Core of a desilting auger, 60 a year. Measure from the middle of its length.

Welded flights stand on it and reach 150 mm across. Stones of 40 mm have to travel between them. A plug is welded into each end; it goes in 32 mm, and its shoulder stops at 164 mm. At 146 mm on each side a fitted M6 bolt crosses your piece, the plug and the shaft. The bolt is 70 mm long under its head and takes a 7 mm lock nut.

The drive turns it with up to 50 N m, and a jam can reach 120 N m before a bolt breaks. The crawler may also push the auger against an obstacle with 1,000 N at the middle; its bearings are 399 mm apart. It runs in silt and sewage.

Stones set the outside. With flights of 150 mm, a 60 mm tube leaves them 45 mm deep, enough for 40 mm. The bolt agrees: 60 mm of tube and a 7 mm nut leave 3 mm of its 70 mm showing.

The piece is sawn from 316 tube to 328 mm, the distance between the plugs' shoulders.

The wall is 2.5 mm. Pushing with 1,000 N at the middle gives 1,000 × 399/4 = 100 N m, or 16 MPa. A jam at 120 N m adds about 10 MPa of shear. The strength is ample.

The bolt holes are 6.03 mm, at 146 mm either side. They are drilled and reamed through tube and plug together after welding, since holes made earlier would no longer line up for a fitted bolt.

The part in CadQuery (millimetres):

```python
"""Auger tube."""

import cadquery as cq

LEFT, RIGHT = 1, -1
SIDES = (LEFT, RIGHT)
SEAT_Y = 196.5
AUGER_TUBE = 60
AUGER_WALL = 2.5
STUB_FROM, PLUG_IN = SEAT_Y - 64.5, 32
SHEAR_Y = 146
SHEAR_HOLE = 6.03
AUGER_HALF = STUB_FROM + PLUG_IN

shear_holes = (
    cq.Workplane("YZ", origin=(-AUGER_TUBE, 0, 0))
    .pushPoints([(0, s * SHEAR_Y) for s in SIDES])
    .circle(SHEAR_HOLE / 2)
    .extrude(2 * AUGER_TUBE)
)

tube = (
    cq.Workplane("XY", origin=(0, 0, -AUGER_HALF))
    .circle(AUGER_TUBE / 2)
    .circle(AUGER_TUBE / 2 - AUGER_WALL)
    .extrude(2 * AUGER_HALF)
    .cut(shear_holes)
)

result = tube
```
